- Needed: the end housing that bolts a planetary gearbox to a machine and holds its output bearing. 1,500 a year.
- Datum: the machine's mounting face; distances run into the gearbox.
- Machine: 80 mm centring bore for a spigot 4 long; four M10 screws on a 100 circle at 45 degrees.
- Ring gear: end face at 30, 85 mm bore 3 deep, outside 115. It has four M6 threads, 14 deep, on a 100 circle at quarter points, and two 5 mm spring pins at 15 and 195 degrees that stand out 10.
- Bearing 35 x 72 x 17, from 6.8 to 23.8, held both ways without end play.
- Shaft: 32 mm seal land through the face. Behind the bearing the carrier is 63.5 across to 27.5, then 71.
- Loads: 2.9 kN radial at the bearing, 2.1 kN axial either way, 312 Nm from the ring and motor together.
- Light, greased inside, IP54, -25 to 90 °C.

Low mass points to aluminium 6061-T6, turned and anodised. The 80 h7 pilot and the 72 JS6 bearing seat are cut in one chucking, so the shaft runs true to the machine. The 85 spigot is at the other end, behind the 115 body. It is turned next, on an expanding arbor in the 72 seat, and must be coaxial with it within 0.025, so the shaft runs true to the ring as well.

A wall 2.7 thick with a 65 mm hole takes thrust toward the gearbox and clears the 63.5 carrier step by 0.75. Thrust the other way goes to a circlip in a 75 x 2.65 groove. The circlip sits 1 mm from the bearing, which leaves room for a shim, picked to take out the end play.

The 72 bore runs on through the pilot and holds a 32 x 72 x 7 seal, with a lead for its case.

M6 x 35 screws sit in counterbores 7 deep, which puts their heads 1 mm under the face and 12 mm of thread in the ring. The M10 threads are 17 deep, in blind holes. Two blind 5 mm holes, 10.5 deep, take the pins that share the ring's torque.

CAD program (FreeCAD, mm):

```python
"""Output housing.

z = 0 is the ring gear's end face, and z runs toward the machine, whose face is at z = 30.
Angles run anticlockwise as seen from the machine.
"""

import math
import FreeCAD as App
import Part
from FreeCAD import Vector

EDGE, FINE_EDGE = 0.5, 0.3  # edge breaks
HOUSING_SCREW = (6, 35, 10, 5)
PLUG_D = 12
PLUG_PITCH = 1.5
CARRIER_BEARING = (65, 85, 10, 0.6)  # 61813, at the carrier's far end; the ring gear's bore is as wide as its outside
OUTPUT_BEARING = (35, 72, 17, 1.1)  # 6207; it takes the thrust both ways
SHIM = (56, 72, 1)  # DIN 988, picked to fill the gap between output bearing and circlip
CASE_LEAD_RISE = 0.8
CASE_LEAD_L = 1.2
HOUSING_CLIP_T, HOUSING_GROOVE_D, HOUSING_GROOVE_W = 2.5, 75, 2.65  # DIN 472 72
RING_PIN = (5, 20, 1, 1)  # ISO 8752: diameter, length, wall, taper
TAP_DRILL = {6: 5, 8: 6.8, 10: 8.5, PLUG_D: PLUG_D - PLUG_PITCH}
CLEARANCE = {6: 6.6, 8: 9}
MOUNT_TAP = (10, 17, 21)
ADAPTER_L = 57.5
BODY_D, BODY_CIRCLE = 115, 100
SINK_D = 11
RING_Y, RING_L = ADAPTER_L, 44
RING_SEAT_D = CARRIER_BEARING[1]
RING_PIN_ANGLES, RING_PIN_DEPTH = (15, 195), 10.5
HOUSING_Y, HOUSING_L = RING_Y + RING_L, 30
PILOT_D, PILOT_L, SPIGOT_L = 80, 4, 2.7
CHAMBER_D, CHAMBER_L, HOUSING_WALL_D, HOUSING_SINK_L = 77, 3.5, 65, 7
CARRIER_Y = 62
CARRIER_L = 45
ABUTMENT_L = 0.7
OUTPUT_BEARING_Y = CARRIER_Y + CARRIER_L + ABUTMENT_L
SHIM_Y = OUTPUT_BEARING_Y + OUTPUT_BEARING[2]
OUTPUT_SEAL_Y = SHIM_Y + SHIM[2] + HOUSING_CLIP_T
HOUSING_SEAT, HOUSING_SEAL, HOUSING_END = OUTPUT_BEARING_Y - HOUSING_Y, OUTPUT_SEAL_Y - HOUSING_Y, HOUSING_L + PILOT_L
HOUSING_OUTSIDE = [(RING_SEAT_D, -SPIGOT_L, FINE_EDGE), (RING_SEAT_D, 0), (BODY_D, 0), (BODY_D, HOUSING_L, EDGE),
                   (PILOT_D, HOUSING_L), (PILOT_D, HOUSING_END, EDGE)]
HOUSING_BORE = [(CHAMBER_D, -SPIGOT_L, EDGE), (CHAMBER_D, CHAMBER_L), (HOUSING_WALL_D, CHAMBER_L), (HOUSING_WALL_D, HOUSING_SEAT),
                (OUTPUT_BEARING[1], HOUSING_SEAT), (OUTPUT_BEARING[1], HOUSING_END - CASE_LEAD_L),
                (OUTPUT_BEARING[1] + CASE_LEAD_RISE, HOUSING_END)]


def polar(radius, angle):
    return Vector(radius * math.cos(math.radians(angle)), radius * math.sin(math.radians(angle)), 0)


MOUNT_HOLES = [polar(BODY_CIRCLE / 2, a) for a in range(45, 360, 90)]
BODY_HOLES = [polar(BODY_CIRCLE / 2, a) for a in range(0, 360, 90)]
RING_PIN_HOLES = [polar(BODY_CIRCLE / 2, a) for a in RING_PIN_ANGLES]


def half_section(outside, bore):
    """The face between two turned outlines, with their chamfers."""
    corners = outside + bore[::-1]
    points = [Vector(c[0] / 2, 0, c[1]) for c in corners]
    outline = []
    for i, (corner, point) in enumerate(zip(corners, points)):
        if len(corner) == 3:
            for neighbour in (points[i - 1], points[(i + 1) % len(points)]):
                outline.append(point + (neighbour - point).normalize() * corner[2])
        else:
            outline.append(point)
    return Part.Face(Part.makePolygon(outline + outline[:1]))


def drilled(d, depth):
    """A blind hole down from z = 0, with the point of a 140 degree drill."""
    point_l = d / 2 * math.tan(math.radians(20))
    hole = Part.makeCylinder(d / 2, depth, Vector(0, 0, -depth))
    return hole.fuse(Part.makeCone(0, d / 2, point_l, Vector(0, 0, -depth - point_l)))


def tapped(thread, thread_depth, depth):
    hole = drilled(TAP_DRILL[thread], depth)
    return hole.fuse(Part.makeCylinder(thread / 2, thread_depth, Vector(0, 0, -thread_depth)))


housing = half_section(HOUSING_OUTSIDE, HOUSING_BORE).revolve(Vector(0, 0, 0), Vector(0, 0, 1), 360)
housing = housing.cut(Part.makeCylinder(HOUSING_GROOVE_D / 2, HOUSING_GROOVE_W, Vector(0, 0, HOUSING_SEAL - HOUSING_GROOVE_W)))

for p in BODY_HOLES:
    housing = housing.cut(Part.makeCylinder(CLEARANCE[HOUSING_SCREW[0]] / 2, HOUSING_L, p))
    housing = housing.cut(Part.makeCylinder(SINK_D / 2, HOUSING_SINK_L, p + Vector(0, 0, HOUSING_L - HOUSING_SINK_L)))

mount_hole = tapped(*MOUNT_TAP)
for p in MOUNT_HOLES:
    housing = housing.cut(mount_hole.translated(p + Vector(0, 0, HOUSING_L)))

pin_hole = drilled(RING_PIN[0], RING_PIN_DEPTH).rotated(Vector(0, 0, 0), Vector(1, 0, 0), 180)
for p in RING_PIN_HOLES:
    housing = housing.cut(pin_hole.translated(p))

result = housing
Part.show(result)
```
